- Closes the service opening in a robot's base, and carries the battery and circuit board that keep the encoders' positions, so that both come out with it.
- Datum: the opening's centre. The opening is 70 mm wide and 126 high, in a machined flat.
- Four M5 threads in the flat, at ±43 and ±47 mm.
- Board: 56 × 56 mm, centred 28 mm above the datum, on four M3 pillars at ±23 mm. The pillars have 5 mm studs.
- Battery: 54 mm wide and 50 high, centred 31 mm below, with two M3 screws at ±21 mm in height.
- Both face inward and must pass the opening.
- Kicks and dropped tools outside; 600 a year.

The cover is also a chassis, so its thickness follows from the threads. A 5 mm plate takes the pillars' 5 mm studs and gives M3 ten turns. The electronics then need no nuts, welded studs or second bracket. It also stands up to kicks.

It is laser cut from S235, drilled, tapped and powder coated. The M3 threads and the faces under the four screw heads are masked and stay bare: the threads would clog, and the screws earth the cover to the base, which holds 200 V and 400 V wires. The outline is 102 × 158 mm with 22 mm corners and laps the opening by 16 mm on all four sides. That lap leaves room for the four 5.5 mm screw holes beside the opening.

Board and battery stay at least 7 mm inside the opening's sides, so they pass it without catching. Four M5 screws and the plug of the board's lead free the whole set, and the battery can be changed on a bench instead of through a hole. The controller stays on meanwhile, with its stop button pressed: without the battery, the encoders keep their positions only on its 5 V supply. The button does not cut the 400 V welding supply, which is locked off before the cover is opened.

CAD program (build123d, mm):

```python
"""Hatch cover. The datum, the opening's centre, is at x = -321, y = 123; y points up, z = 0 is the inner face, and z points outward."""

import math
from typing import NamedTuple
from build123d import *

CENTRE = (0, 0)
TURRET = Pos(0, 0, 0)
LEAD_IN = 0.5
PITCH = {3: 0.5, 4: 0.7, 5: 0.8, 6: 1, 8: 1.25, 10: 1.5, 12: 1.75, 16: 2, 20: 2.5}
CLEAR = {3: 3.4, 4: 4.5, 5: 5.5, 6: 6.6, 8: 9, 10: 11, 12: 13.5, 16: 17.5, 20: 22}


def polar(r, angle, about=CENTRE):
    return about[0] + r * math.cos(math.radians(angle)), about[1] + r * math.sin(math.radians(angle))


def grid(us, vs):
    return [(u, v) for u in us for v in vs]


def shifted(spots, by):
    return [(u + by[0], v + by[1]) for u, v in spots]


def point(face, at, spot=CENTRE):
    """A place at a level along the face's axis; the spot is (y, z) across X, (x, z) across Y, (x, y) across Z."""
    u, v = spot
    return Vector({"X": (at, u, v), "Y": (u, at, v), "Z": (u, v, at)}[face[-1]])


def sign(face):
    return -1 if face[0] == "-" else 1


def seat(face, at, spot=CENTRE, turn=0):
    """Stands a round piece on a face, with its z along the face's normal."""
    return Plane(point(face, at, spot), x_dir=(0, 1, 0) if face[-1] == "X" else (1, 0, 0), z_dir=point(face, sign(face))).location * Rot(0, 0, turn)


def outline(circles, inset=0):
    """The face inside a band drawn anticlockwise round circles (u, v, r); r < 0 is a hollow curve, 0 a sharp corner."""
    circles = [(Vector(u, v), r - inset) for u, v, r in circles]
    spans = []
    for (a, ra), (b, rb) in zip(circles, circles[1:] + circles[:1]):
        heading = math.degrees(math.atan2((b - a).Y, (b - a).X) + math.asin((ra - rb) / (b - a).length))
        out = Vector(polar(1, heading - 90))
        spans.append((a + out * ra, b + out * rb))
    edges = []
    for (start, end), (following, _) in zip(spans, spans[1:] + spans[:1]):
        edges.append(Edge.make_line(start, end))
        if (following - end).length > 1e-6:
            edges.append(Edge.make_tangent_arc(end, end - start, following))
    return Face(Wire(edges))


def panel(u0, u1, v0, v1, r=0):
    return outline([(u0 + r, v0 + r, r), (u1 - r, v0 + r, r), (u1 - r, v1 - r, r), (u0 + r, v1 - r, r)])


def disc(d, spot=CENTRE):
    return Face(Wire.make_circle(d / 2, Plane((*spot, 0))))


def prism(axis, sketch, start, end, draft=0, edge=0):
    """A sketch extruded along an axis, with draft, and a radius on its far edge."""
    solid = Solid.extrude_taper(sketch, (0, 0, abs(end - start)), draft) if draft else Solid.extrude(sketch, (0, 0, abs(end - start)))
    if edge:
        solid = solid.fillet(edge, solid.faces().sort_by(Axis.Z)[-1].edges())
    if (end > start) == (axis == "Y"):
        solid = solid.mirror(Plane.XY)
    return solid.moved(Pos(point(axis, start)) * {"X": Plane.YZ, "Y": Plane.XZ, "Z": Plane.XY}[axis].location)


def rod(axis, d, start, end, spot=CENTRE):
    return prism(axis, disc(d, spot), start, end)


class Holes(NamedTuple):
    """Like holes in one face. kind: drill, tap (d is the thread), ream, or bore; sink: a counterbore's diameter and depth."""
    face: str
    at: float
    spots: list
    d: float
    depth: float
    kind: str = "drill"
    sink: tuple = (0, 0)
    through: bool = False
    fine: float = 0

    @property
    def pitch(self):
        return self.fine or PITCH[self.d]

    @property
    def core(self):
        """The drill that goes before a tap or reamer."""
        return round(self.d - (self.pitch if self.kind == "tap" else 0.2 if self.d <= 13 else 0.5) + 0.01, 1)

    @property
    def relief(self):
        """How much deeper that drill goes in a blind hole."""
        return 3 * self.pitch if self.kind == "tap" else 1

    def level(self, depth):
        return self.at - sign(self.face) * depth

    def seats(self, frame=TURRET, lift=0):
        return [frame * seat(self.face, self.level(self.sink[1] - lift), spot) for spot in self.spots]

    def solids(self):
        bores = [(self.d, self.depth), self.sink]
        if self.kind in ("tap", "ream") and not self.through:
            bores.append((self.core, self.depth + self.relief))
        rods = [[rod(self.face[1], d, self.at, self.level(depth), spot) for d, depth in bores if d] for spot in self.spots]
        if self.kind == "bore":
            for parts, place in zip(rods, self.seats(lift=-LEAD_IN)):
                parts.append(Solid.make_cone(self.d / 2, self.d / 2 + LEAD_IN, LEAD_IN).moved(place))
        return [parts[0].fuse(*parts[1:]) if parts[1:] else parts[0] for parts in rods]

    def threads(self):
        return [{"male": False, "d": self.d, "pitch": self.pitch, "from": list(point(self.face, self.at, s)), "to": list(point(self.face, self.level(self.depth), s))} for s in self.spots]


def tapped(face, at, spots, screw, depth, through=False):
    return Holes(face, at, spots, screw, depth, "tap", through=through)


def drill(*groups):
    for holes in groups:
        add(holes.solids(), mode=Mode.SUBTRACT)


def pierced(sketch, *openings):
    """A flat sketch less round holes (diameter, spots) and other sketches."""
    faces = [f for o in openings for f in ([disc(o[0], s) for s in o[1]] if isinstance(o, tuple) else [o])]
    return sketch.cut(*faces).face()


class Sheet(NamedTuple):
    """A blank in the flat, underside on z = 0. Each bend (x, way, up) starts at x, runs toward +x or -x, and folds square, up or down; outer bends come first."""
    flat: Face
    thick: float
    bends: tuple = ()
    radius: float = 0  # inside a bend, where it is not one thickness

    def folded(self):
        solid, t, r = prism("Z", self.flat, 0, self.thick), self.thick, self.radius or self.thick
        for x, way, up in self.bends:
            end, hinge = x + way * allowance(t, r), Axis((x, 0, t + r if up > 0 else -r), (0, -way * up, 0))
            root = solid.cut(prism("X", panel(-999, 999, -999, 999), x, way * 999))
            leg = solid.cut(prism("X", panel(-999, 999, -999, 999), end, -way * 999))
            knees = [Solid.revolve(f, 90, hinge) for f in root.faces().filter_by(Axis.X) if abs(f.center().X - x) < 1e-6]
            solid = root.fuse(*knees, *(s.moved(Pos(x - end, 0, 0)).rotate(hinge, 90) for s in leg.solids()))
        return solid


K_FACTOR = 0.38


def allowance(t, radius=0):
    """The flat length of a square bend."""
    return math.pi / 2 * ((radius or t) + K_FACTOR * t)


HATCH_Y = 141
HATCH_THREADS = tapped("-Y", -HATCH_Y, grid((-364, -278), (76, 170)), 5, 9)


def sheet_part(sheet, *holes):
    with BuildPart() as part:
        add(sheet.folded())
        drill(*holes)
    return part.part


def clearing(holes):
    return CLEAR[holes.d], holes.spots


PANEL = 5
HATCH_COVER = Sheet(pierced(panel(-372, -270, 44, 202, 22), clearing(HATCH_THREADS)), PANEL)
BOARD_SPOT = (-321, 151)
BOARD_SCREWS = grid((-23, 23), (-23, 23))
BATTERY_SPOT = (-321, 92)
BATTERY_SCREWS = grid([0], (-21, 21))
STANDOFF_THREADS, BATTERY_THREADS = (tapped("-Z", 0, shifted(*pair), 3, PANEL, True) for pair in ((BOARD_SCREWS, BOARD_SPOT), (BATTERY_SCREWS, BATTERY_SPOT)))


def up(place, z):
    return place * Pos(0, 0, z)


result = sheet_part(HATCH_COVER, STANDOFF_THREADS, BATTERY_THREADS)
```
